- Joins a laptop's base to the right hinge shaft, holds the lid at any angle by friction, and takes the open stop.
- Datum on the hinge axis: x outward, y into the base.
- Shaft: ground to 3.17 mm from x = 0 to 14. At x = 7 it has a lug 1.4 mm long and 2.05 broad that reaches 2.7 mm from the axis. The leaf is pushed on over the end at x = 14.
- Friction wanted: 0.30 to 0.40 N m, greased, for 20,000 openings.
- At full opening the lug's flat face stands at y = 0.6, square to the base's seat, and pushes with 1.65 N m.
- The seat is flat, 2.55 mm from the axis. M2.5 screws at (2.6, 4.6), (11.4, 4.6) and (7, 13.3); pins of 2.0 mm at (2.2, 13.3) and 1.6 mm at (7, 6.8).
- Room: x from -2 to 15, y up to 18.
- 200,000 a year.

One strip can be hinge, brake and stop. It is 1 mm C45 steel, made in a progressive die, curled, hardened, nickel plated and lapped in the bore.

Two curls, each 6.1 mm long, have a 3.10 mm bore. The 3.17 mm shaft springs them open, and their grip is the friction. I estimate 0.34 N m with good grease; each hinge is to be measured and sorted.

The inner curl goes round only 240 degrees. Its slot is 2.3 mm wide, so the 2.05 mm lug can pass on the way in. The outer curl never meets the lug and goes round 300. The 1.8 mm gap between them gives the lug 0.2 mm a side, and the plate's edge there, at y = 0.6, is the stop.

The stop bends the plate across the first two screw holes and the edge of the pin hole between them with up to 1,650 / (8.5 × 1² / 6) = 1,160 MPa, hence the hardening. A 1.2 mm step in the inner edge leaves 2.0 mm of metal beside the 2.2 mm pin hole.

The first two screw holes are at y = 5.3, not at the brief's 4.6. At (11.4, 4.6) the outer curl leaves a screw's head a radius of 4.6 - 2.55 = 2.05 mm, and an ordinary M2.5 pan head, 5.0 mm across and 2.1 high, runs 0.45 mm into the curl. The inner curl ends below the seated head of a screw at (2.6, 4.6), but it reaches y = 2.55 × sin 60° = 2.21 mm, and the head's edge is at 4.6 - 2.5 = 2.1 mm, so the head catches it by 0.1 mm on the way in. At y = 5.3 the heads clear the outer curl by 0.25 mm and the inner one by 0.6 mm. I ask the base's designer to move the two threads by the same 0.7 mm, to y = 5.3; the leaf doesn't fit threads at 4.6.

The part in OpenSCAD (millimetres):

```openscad
// Right leaf.

$fn = 96;

STEEL = 1;
BORE = 3.1;
LEAF_WIDTH = 14;
LEAF_LENGTH = 16.2;
KNUCKLE_GAP = 1.8;
CURLS = [240, 300];  // inner and outer; the two hinges' curls are mirror images
LEAF_STEP = [-1.2, 11, 12.8];  // x, and the y at which it begins and ends
LEAF_HOLES = [[2.6, 5.3, 2.7], [11.4, 5.3, 2.7], [7, 13.3, 2.7], [2.2, 13.3, 2.2], [7, 6.8, 1.8]];  // three M2.5 base screws, the first two with heads clear of the curls; two locating pins
STOP_Y = 0.6;
KNUCKLE = (LEAF_WIDTH - KNUCKLE_GAP) / 2;

// The flat of the leaf, from the root of its outer knuckle to that of its inner one: x, y, radius
step_x = LEAF_STEP[0];
step_from = LEAF_STEP[1];
step_to = LEAF_STEP[2];
corners = [
    [LEAF_WIDTH, 0, 0],
    [LEAF_WIDTH, LEAF_LENGTH, 1],
    [step_x, LEAF_LENGTH, 2],
    [step_x, step_to, 0.8],
    [0, step_from, 0.8],
    [0, 0, 0],
];

function xy(c) = [c[0], c[1]];
function unit(v) = v / norm(v);

// The points of corner p, rounded to radius r, on the way from a to b
function rounded(a, p, b, r) =
    r == 0 ? [p] :
    let (
        u = unit(a - p),
        v = unit(b - p),
        half = acos(u * v) / 2,
        centre = p + unit(u + v) * r / sin(half),
        start = p + u * r / tan(half) - centre,
        from = atan2(start[1], start[0]),
        turn = sign(u[1] * v[0] - u[0] * v[1]) * (180 - 2 * half),
        steps = ceil($fn * abs(turn) / 360)
    )
    [for (i = [0 : steps]) centre + r * [cos(from + turn * i / steps), sin(from + turn * i / steps)]];

module flat() {
    n = len(corners);
    translate([0, 0, BORE / 2])
        linear_extrude(STEEL)
            difference() {
                polygon([
                    for (i = [0 : n - 1])
                        each rounded(
                            xy(corners[(i + n - 1) % n]),
                            xy(corners[i]),
                            xy(corners[(i + 1) % n]),
                            corners[i][2]
                        )
                ]);

                for (h = LEAF_HOLES)
                    translate([h[0], h[1]])
                        circle(d = h[2]);

                translate([LEAF_WIDTH / 2, 0])
                    square([KNUCKLE_GAP, 2 * STOP_Y], center = true);
            }
}

// Curls from the top of the bore towards -y; its root runs into the flat as far as the stop
module knuckle(curl) {
    inner = BORE / 2;
    outer = inner + STEEL;
    step = 360 / $fn;
    rotate([90, 0, 90])
        linear_extrude(KNUCKLE)
            polygon([
                [STOP_Y, outer],
                for (a = [90 : step : 90 + curl]) outer * [cos(a), sin(a)],
                for (a = [90 + curl : -step : 90]) inner * [cos(a), sin(a)],
                [STOP_Y, inner],
            ]);
}

union() {
    flat();
    for (i = [0, 1])
        translate([i * (KNUCKLE + KNUCKLE_GAP), 0, 0])
            knuckle(CURLS[i]);
}
```
